Job: carry the linear rail on which one sprung drive wheel of a robot moves up and down, and keep that wheel pointing straight ahead. Two per robot, 2,000 a year.

It stands between two horizontal plates 134.3 mm apart. Each has a 6.6 mm hole for an M6 x 14 screw, the upper one 36 mm further back, so the line between them leans back 15 degrees. The lower plate also has two reamed 4.1 mm holes, 8.5 mm to either side of its screw.

The rail is 15 wide and 90 long, with two M4 screws 60 apart. Its middle lies 55.5 mm up the leaning line from the lower plate, and its bed 10.2 mm behind that line. The wheel runs 68 mm to one side; its tyre bears 130 N, or 160 N on a sill, and may skid with 80 N. The wheel must not toe in or out by more than half a degree.

Direction matters more than strength: 160 N at 68 mm is only 10.9 N m, under 5 MPa in a 25.4 mm square bar. So 6061-T6 bar serves, sawn with both mitres and then milled.

The rail lies in a groove 15.05 wide and 2.5 deep, which keeps it in line with the bar whatever the play of its two M4 screws. The groove's floor gives the 10.2 mm asked for.

Both ends are milled at 15 degrees, so they sit flat on the plates. Their M6 threads stand square to those end faces, not along the bar, and the screws pull straight.

One screw would let the foot turn. Two holes of 3.98 mm, 8 deep, take pressed 4 mm dowels, 17 mm apart. In the plate's 4.1 mm holes they allow 0.1 / 17, or 0.34 degrees, inside the half degree, and any strut still drops into any plate.

The part in build123d (millimetres):

```python
"""Rail strut. It lies along x, foot at -x and groove at +z; its origin is on the bar's axis at the rail's middle, 55.5 from the foot. Both ends are cut at the rake, and the groove holds the rail in line."""

import math
from build123d import *

def tan(degrees):
    return math.tan(math.radians(degrees))


SIDES = (-1, 1)
UP = (0, 0, 1)
DOWN = (0, 0, -1)
RIGHT = (1, 0, 0)
PLATE = 4.76
BAR_W = 25.4
PITCH = {3: 0.5, 4: 0.7, 5: 0.8, 6: 1.0}  # ISO metric coarse
BLIND = {3: 8, 4: 10}  # depth of blind threads
WALL = 3
SKIRT_Z = 35
PLATE_Z = SKIRT_Z + WALL
PLATE_TOP = PLATE_Z + PLATE
PILLAR_L = 134.3
END_THREAD = 14
UPPER_Z = PLATE_TOP + PILLAR_L
RAKE = 15
SLIDE_Y = -31
SLIDE_Z = 87.5
SLIDE = Plane((0, SLIDE_Y, SLIDE_Z), x_dir=(0, tan(RAKE), 1), z_dir=(0, 1, -tan(RAKE)))  # the carriage's face: x runs up the rail
GUIDE = 15
GUIDE_H = 24
GUIDE_HOLES = (-30, 30)
GROOVE_W = GUIDE + 0.05
GROOVE_DEEP = 2.5
DOWEL_X = 8.5
DOWEL_D = 4
DOWEL_IN = 6
STRUT = SLIDE.offset(GROOVE_DEEP - GUIDE_H - BAR_W / 2)  # the middle of the bar that carries the rail from plate to plate
STRUT_ENDS = [Axis(STRUT.origin, STRUT.x_dir).intersect(Plane.XY.offset(z)) for z in (PLATE_TOP, UPPER_Z)]


def pin(start, way, d, length):
    return Solid.make_cylinder(d / 2, length, Plane(start, z_dir=way))


def tapped(mouth, way, d, deep):
    """A blind tapped hole, drilled three pitches deeper than its thread."""
    return pin(mouth, way, d, deep).fuse(pin(mouth, way, d - PITCH[d], deep + 3 * PITCH[d]))


STRUT_FACES = [Plane(STRUT.location.inverse() * Plane(end, x_dir=RIGHT, z_dir=way).location) for end, way in zip(STRUT_ENDS, (UP, DOWN))]  # foot and head, looking into the bar
GROOVE_Z = BAR_W / 2 - GROOVE_DEEP
DOWEL_HOLE = (DOWEL_D - 0.02, DOWEL_IN + 2)  # reamed for a press fit

foot = STRUT_FACES[0]
with BuildPart() as strut:
    Box(2 * PILLAR_L, BAR_W, BAR_W)
    with Locations((0, 0, BAR_W / 2)):
        Box(2 * PILLAR_L, GROOVE_W, 2 * GROOVE_DEEP, mode=Mode.SUBTRACT)
    for end in STRUT_FACES:
        split(bisect_by=end)
        add(tapped(end.origin, end.z_dir, 6, END_THREAD), mode=Mode.SUBTRACT)
    add([tapped((u, 0, GROOVE_Z), DOWN, 4, BLIND[4]) for u in GUIDE_HOLES], mode=Mode.SUBTRACT)
    add([pin(foot.from_local_coords((e * DOWEL_X, 0)), foot.z_dir, *DOWEL_HOLE) for e in SIDES], mode=Mode.SUBTRACT)

result = strut.part
```
